A wiping pad has to lie flat on a table even when the robot's hand is not quite square to it. Please design the small link between the hand's stem and the pad.

Stem and pad each end in a fork with a 12 mm gap and a fixed 4 mm pin across it. The two pins cross at 90°. The stem's fork reaches 6.5 mm beyond its pin toward the pad, and the pad's fork 6 mm beyond its own toward the stem. The bottom of the stem's fork is 8 mm behind its pin; that of the pad's is 7 mm.

The pad must tip at least 30° each way about both pins, and move freely without oil. It is pressed down with about 15 N. Keep the pad close to the stem. Three a year.

The link is a 10 mm square bar with two crossed holes and rounded ends. That leaves 1 mm at each side in the forks.

The holes are 18 mm apart. The forks take up 6.5 + 6 = 12.5 mm of that, so 5.5 mm stays free between them and they can tip well past 30°. A longer link would only let the pad swing further from the stem.

Free movement matters more here than precision. The holes are 5 mm on 4 mm pins, so rough printed bores need no reaming and no oil. Around the middle of each hole 2.5 mm of wall remains, plenty for 15 N.

Each end is rounded and stays within 6.5 mm of its pin's axis, play included, so it clears the bottom of its fork as it turns. Sintered PA12 gives both roundings and both holes in one step, and it slides well on steel.

The part in CadQuery (millimetres):

```python
"""Pad gimbal."""

import cadquery as cq

PIN_D = 4
GIMBAL_L = 18
GIMBAL_W = 10
SWIVEL_PLAY = 1


def slot(plane, length, width, thickness):
    return (
        cq.Workplane(plane)
        .center(0, GIMBAL_L / 2)
        .slot2D(length + width, width, 90)
        .extrude(thickness / 2, both=True)
    )


def pivot(plane, d, z):
    return cq.Workplane(plane).center(0, z).circle(d / 2).extrude(GIMBAL_W, both=True)


def make_gimbal():
    return (
        slot("YZ", GIMBAL_L, GIMBAL_W, GIMBAL_W)
        .intersect(slot("XZ", GIMBAL_L + 1, GIMBAL_W + 1, GIMBAL_W + 2))
        .cut(pivot("YZ", PIN_D + SWIVEL_PLAY, 0))
        .cut(pivot("XZ", PIN_D + SWIVEL_PLAY, GIMBAL_L))
    )


result = make_gimbal()
```
